When a robotic mower backs onto its dock, this contact takes the charging current from a pad on the dock's tongue. Datum: the axis of its fixing screw and the flat underside of the housing; x points to the tail, mm.

- M4 screw with a washer 12 across, clamping against a brass insert.
- A moulded pip, 2.8 across, stands at x = -8 on the housing.
- The tongue's flat top lies 6 ±1 below the housing. It slides in from the tail, with a bevelled edge, to x = 18. The pad is 30 wide, and the machine may stand 7 off centre.
- 2 A at 21 V. Several dockings a day for years, in rain and fertiliser.
- Two per machine, 40,000 a year.

The contact must be spring and conductor in one, so it is stamped from 0.3 mm phosphor bronze and plated against corrosion.

From the clamp it slopes down 18° for 24 mm, and its lowest point lies 7.9 mm under the housing at x = 31, well over the tongue. The tongue lifts it 1.9 mm. Over 25 mm of free length that gives 3 × 110,000 × 0.3 × 1.9 / (2 × 25²) = 150 MPa and about 1.4 N. At the highest tongue the stress is 230 MPa, still modest for spring bronze.

The last 6 mm turn up at 30°, so the tip stands above even the highest tongue and rides over it. At 16 mm wide, the strip stays fully on the pad when the mower stands 7 mm off centre. A 3 mm hole over the pip keeps it from turning as the screw is tightened.

The part in build123d (millimetres):

```python
"""Charging strip. z = 0 on the face that lies against the housing; the screw is at the origin."""

import math
from build123d import *

DRAFT = 1
CLEAR = 0.4
STRIP_W = 16
STRIP_T = 0.3
STRIP_R = 1.5
STRIP_BACK, STRIP_PIP, STRIP_PIP_D, STRIP_RUNS, STRIP_BENDS = 11.5, 8, 3, (7, 24, 6), (-18, 48)


def lean(height, angle=DRAFT):
    return abs(height) * math.tan(math.radians(angle))


def cone(d, root, tip, angle=DRAFT):
    """Along z with draft, d across at its tip."""
    plane = Plane((0, 0, root), x_dir=(1, 0, 0), z_dir=(0, 0, tip - root))
    return Solid.make_cone(d / 2 + lean(tip - root, angle), d / 2, abs(tip - root), plane) if angle else Solid.make_cylinder(d / 2, abs(tip - root), plane)


def bore(d, mouth, floor, angle=0):
    add(cone(d, mouth, floor, angle), mode=Mode.SUBTRACT)


radius = STRIP_R + STRIP_T / 2
with BuildPart() as strip:
    with BuildSketch(Plane.XZ):
        with BuildLine():
            run = Line((-STRIP_BACK, -STRIP_T / 2), (STRIP_RUNS[0], -STRIP_T / 2))
            for length, angle in zip(STRIP_RUNS[1:], STRIP_BENDS):
                bend = JernArc(run @ 1, run % 1, radius, angle)
                run = Line(bend @ 1, bend @ 1 + (bend % 1) * length)
        trace(line_width=STRIP_T)
    extrude(amount=STRIP_W / 2, both=True)
    bore(4 + CLEAR, 1, -1)
    with Locations((-STRIP_PIP, 0)):
        bore(STRIP_PIP_D, 1, -1)

result = strip.part
```
